A loose cap closes the top of a small ring of flame on a gas cooktop. It is used on the smallest burner and again in the middle of the largest, so we need 6,000 a year.

Datum is the ring's flat upper rim, 40 mm outside and 32 mm inside. The gas ports are slots or holes just below it, and the slots are open at the top until the cap lies on them. A thermocouple's tip ends 4 mm outside the rim, level with the cap. Pots stand more than 30 mm above.

The cook lifts the cap off, washes it and drops it back without looking, and it must centre itself. It sits in the flame, gets spilt food on it, and will be dropped in the sink. Nothing but its own weight should hold it.

Flame, salt water and knocks suit cast iron with vitreous enamel, which also has the weight to stay put: about 50 g.

The cap is a disc 44 mm across and 4 mm thick. When centred, it overhangs the rim by nearly 2 mm, so drips fall outside the ports, yet it stays 2 mm from the thermocouple's tip. Pushed over by its 0.8 mm of play, it overhangs by only 1.1 mm on one side. The rounded lower edge takes up all but 0.1 mm of that, so drips can still reach the ports there. It may also come within 1.2 mm of the tip, which it still clears. Its flat underside closes the open slots, even when it is pushed over.

A spigot 1.5 mm deep and 30.4 mm across drops into the 32 mm ring. The 0.8 mm of room a side still leaves play after enamelling, and the spigot narrows toward its lower edge, so the cap finds its place. Being round, it fits at any angle.

It is sand-cast. The rim's side and the spigot slope away from the underside, so the pattern draws from the mould. The upper edge is rounded to 2 mm, because enamel chips off sharp edges. The lower edges of the disc and of the spigot would lose their enamel and rust if they were sharp, so both are rounded to 1 mm; the mould parts about 1 mm above the underside.

On a 42 mm disc that round would take up the whole overhang and lead drips in to the ports, so the disc is 44 mm across. Whether drips stay out of the ports with the cap pushed over must still be tried with spilt water.

The model, in FreeCAD:

```python
"""Small cap."""

import FreeCAD as App
import Part
from FreeCAD import Vector

CAP_D = {"Small": 44, "Medium": 70, "Large": 93, "Dual": 130}
CAP_T = 4
HEAD_RIM = 4
RIM_R = {size: d / 2 - (2 if size in ("Small", "Dual") else 1) for size, d in CAP_D.items()}

size = "Small"


def circles(shape, radius):
    """The circular edges of the given radius."""
    return [
        e for e in shape.Edges
        if isinstance(e.Curve, Part.Circle) and abs(e.Curve.Radius - radius) < 1e-4
    ]


r, spigot = CAP_D[size] / 2, RIM_R[size] - HEAD_RIM - 0.8
disc = Part.makeCone(r, r - 0.2, CAP_T)
cap = disc.fuse(Part.makeCone(spigot - 0.5, spigot, 1.5, Vector(0, 0, -1.5)))

cap = cap.makeFillet(2, circles(cap, r - 0.2))
cap = cap.makeFillet(1, circles(cap, spigot - 0.5))  # the spigot's lower edge: enamel chips off sharp ones
cap = cap.makeFillet(1, circles(cap, r))  # the disc's lower edge, the widest circle

result = cap
Part.show(result)
```
